Two connector housings sit on opposite faces of a finished, soldered circuit board, and two of these fasteners clamp all three together: 60,000 a year. The stack is 6.7 mm thick: a 2.65 mm ear, the 1.6 mm board and a 2.45 mm ear. The holes are 2.7 mm in the first two and 2.5 mm in the last. The ears are glass-filled plastic and crack if they are spread or struck. On the 2.65 mm side a steel edge passes 2.95 mm from the axis. On the other side the housing rises 2.5 mm from the axis, and any closing tool has to work inside that. Pulling a connector off loads each fastener with up to 12.5 N, in dry server air.

Brittle ears and a soldered board rule out hammering a solid shank, so this is a hollow rivet whose end is rolled over gently. The tube is 2.3 mm outside and 1.8 mm inside. Its section of 1.6 mm² sees only 8 MPa at 12.5 N, and the shank keeps 0.1 mm of room all round in the tightest hole.

The ready-made head is 4.6 mm across and 0.6 mm thick, and spreads the clamping on the 2.65 mm ear. It clears the steel edge by 0.65 mm. The rolled rim on the other ear is only 3.3 mm across, which leaves about 0.9 mm around it for the tool.

Rolling stretches the rim by 49% round its hoop. Brass C260 hardened by cold heading would split, so the rivets are annealed after heading, then nickel plated.

CAD program (CadQuery, mm):

```python
"""Rivet."""

import cadquery as cq

BOARD_T = 1.6
PLUG_EAR = 2.45
SOCKET_EAR = 2.65
RIVET_D, RIVET_BORE, RIVET_HEAD_D, RIVET_HEAD_H, RIVET_HEAD_R = 2.3, 1.8, 4.6, 0.6, 0.4
ROLL_D = 3.3  # the end that is rolled over the plug's ear
GRIP = PLUG_EAR + BOARD_T + SOCKET_EAR

bore, shank, head, roll = RIVET_BORE / 2, RIVET_D / 2, RIVET_HEAD_D / 2, ROLL_D / 2
wall = shank - bore
roll_mid = (bore + roll) / 2

rivet = (
    cq.Workplane("XZ")
    .moveTo(bore, -RIVET_HEAD_H)
    .lineTo(head, -RIVET_HEAD_H)
    .lineTo(head, 0)
    .lineTo(shank, 0)
    .lineTo(shank, GRIP)
    .threePointArc((roll_mid, GRIP + (roll - bore) / 2 - wall), (roll - wall, GRIP))
    .lineTo(roll, GRIP)
    .threePointArc((roll_mid, GRIP + (roll - bore) / 2), (bore, GRIP))
    .close()
    .revolve(360, (0, 0, 0), (0, 1, 0))
    .faces("<Z")
    .edges()
    .fillet(RIVET_HEAD_R)
)

result = rivet
```
